A motor controller sits on top of a drone's arm in a case that is open underneath, and this piece closes it. The case is 112 x 44 mm with 4 mm corner radii and 2 mm walls. It stands on a flat saddle 66 mm long and 44 wide, centred under it. Four M3 screws run down through the case into the saddle, at 27 mm along and 18 mm across from the centre. A power plug with a body 32 mm long and 14 wide, rounded 2 mm at its corners, comes up through the saddle at the centre and must pass freely. The electronics are already potted, so the piece carries only the screws' clamping and vibration, in rain. We build 720 a year.

This is a flat closing plate, so it is laser-cut from 5052 sheet, tumbled to take off the edges, and anodised against the weather. Its outline follows the case exactly, so no ledge holds water.

The saddle supports only the middle 66 mm, which leaves 23 mm overhanging at each end. With no load out there, 1.5 mm of sheet is enough.

The opening is a slot of 40 x 18 mm. That leaves 2 mm on each side of the plug. The length is needed because the slot's ends are round: the plug's corners still clear them by about 1 mm. Four 3.4 mm holes let the M3 screws through, so the plate is clamped between case and saddle and needs no fixings of its own.

The model, in CadQuery:

```python
"""Controller floor."""

import cadquery as cq


def corners(x, y):
    return [(x, y), (-x, y), (-x, -y), (x, -y)]


CLEAR = {3: 3.4, 4: 4.5, 5: 5.5, 6: 6.6}
ESC_L = 112
ESC_W = 44
ESC_CORNER = 4
ESC_FLOOR_T = 1.5
ESC_SCREWS = corners(27, 18)
WIRE_SLOT = (40, 18)


def make_controller_floor():
    return (
        cq.Workplane("XY")
        .rect(ESC_L, ESC_W)
        .extrude(ESC_FLOOR_T)
        .edges("|Z")
        .fillet(ESC_CORNER)
        .cut(cq.Workplane("XY").slot2D(*WIRE_SLOT).extrude(ESC_FLOOR_T))
        .cut(
            cq.Workplane("XY")
            .pushPoints(ESC_SCREWS)
            .circle(CLEAR[3] / 2)
            .extrude(ESC_FLOOR_T)
        )
    )


result = make_controller_floor()
```
